The buyer bolts the frame together at home, and this tool goes in the box. It turns four M8 domed nuts while a separate key holds the bolts.

Each nut has a hexagon 13 mm across flats and 6.5 mm high, next to the tube. Beyond it come a round collar of 12.5 mm and a dome, 14 mm high in all, so the tool has to pass over these first. On the long bar, a foam grip starts 36 mm from the nut's axis and limits the swing on one side.

Tightening is light: the nuts only flatten a spring washer against hollow tube, and a long lever would invite dents. It is used a few times in its life. Make it as cheap as a tool can be. 100,000 a year.

Flat strip, blanked in one stroke, is the cheapest tool that still grips all six corners. It is 2.5 mm S355, zinc plated, and needs no bending.

Each end is a closed ring, 26 mm across, with a hexagon of 13.3 mm. That passes the 12.5 mm collar and leaves 0.3 mm of play on the nut. At the hexagon's corners the ring is still 5.3 mm wide, about twice the thickness, which the die needs for a clean web.

Both rings fit the same nut, but their hexagons are turned 30° to each other. Where a grip blocks the swing, the buyer changes ends and gains half a flat.

The rings are 70 mm apart, a short lever that suits the light tightening. The 13 mm handle runs into them with 5 mm radii.

CAD program (OpenSCAD, mm):

```openscad
// Spanner.

$fn = 96;

NUT_AF = 13;
SPANNER_T = 2.5;
SPANNER_L = 70;
SPANNER_W = 13;
SPANNER_R = 5;
RING_D = 26;
RING_AF = NUT_AF + 0.3;  // both rings fit the nuts' ISO 272 hexagon, half a flat apart

module outline() {
    offset(r = -SPANNER_R) offset(delta = SPANNER_R) {
        square([SPANNER_W, SPANNER_L], center = true);
        for (side = [-1, 1])
            translate([0, side * SPANNER_L / 2])
                circle(d = RING_D);
    }
}

module hexagon() {
    circle(d = RING_AF / cos(30), $fn = 6);
}

module spanner() {
    linear_extrude(SPANNER_T)
        difference() {
            outline();
            for (ring = [[-1, 0], [1, 30]]) {
                side = ring[0];
                turn = ring[1];
                translate([0, side * SPANNER_L / 2])
                    rotate(turn)
                        hexagon();
            }
        }
}

spanner();
```
